Two printed parts of a dummy star tracker meet back to back, and their tops form one level surface with a visible joint. A bright lid is to cover that joint.

Datum: the joint, x = 0; x points outward, y runs along the joint from its middle.
- The inner part's top is flat from x = −32 to 0 and y = −140 to 140.
- The outer part's top continues at the same level. It narrows outward, from y = ±138 at the joint to ±106 at x = 24, and ends at x = 26 but for the hoods' collars.
- The tracker's hoods rise above this level beyond x = 60, and an antenna's edge passes close by at x = −40. Stay between them.
- No fastener may show on top.
- Visitors may press on any edge or corner with 100 N.
- Indoor display; two a year.

A lid on a level surface can be flat sheet. I laser-cut it from 2 mm 5052 and polish it. It has no holes: the inner part's top is 32 mm wide and 280 mm long, ample for double-sided tape, so nothing shows.

The plan is a trapezium from x = −32 to 34, which crosses the joint and stays clear of hoods and antenna. It is 300 mm wide at the inner edge and 260 mm at the outer one, so it narrows with the part beneath, though less.

The joint sets the width of the outer edge. With 224 mm there, which follows the part beneath more closely, the lid reaches only y = ±131.6 at x = 0 and leaves 6.4 mm of the joint bare at each end; with 260 mm it reaches y = ±140.3 and covers the whole joint. Its outer corners stand 22 mm beyond the slanting edge of the part beneath, on a root 60 mm wide, and 100 N there gives 100 × 22 / (60 × 2² / 6) = 55 MPa, which the sheet bears.

All corners are rounded to 3 mm for visitors' fingers. The inner ones overhang the support by 9 mm, on a root 33 mm wide. A press of 100 N there gives 100 × 9 / (33 × 2² / 6) = 41 MPa, under half of the sheet's yield, so the corner does not stay bent.

The part in CadQuery (millimetres):

```python
"""Tracker roof."""

import cadquery as cq

ROOF_IN, ROOF_OUT, ROOF_T = (-32, 150), (34, 130), 2  # its slanting sides pass outside the joint's ends

result = (
    cq.Workplane("XY")
    .polyline([(ROOF_IN[0], -ROOF_IN[1]), (ROOF_OUT[0], -ROOF_OUT[1]), ROOF_OUT, ROOF_IN])
    .close()
    .extrude(ROOF_T)
    .edges("|Z")
    .fillet(3)
)
```
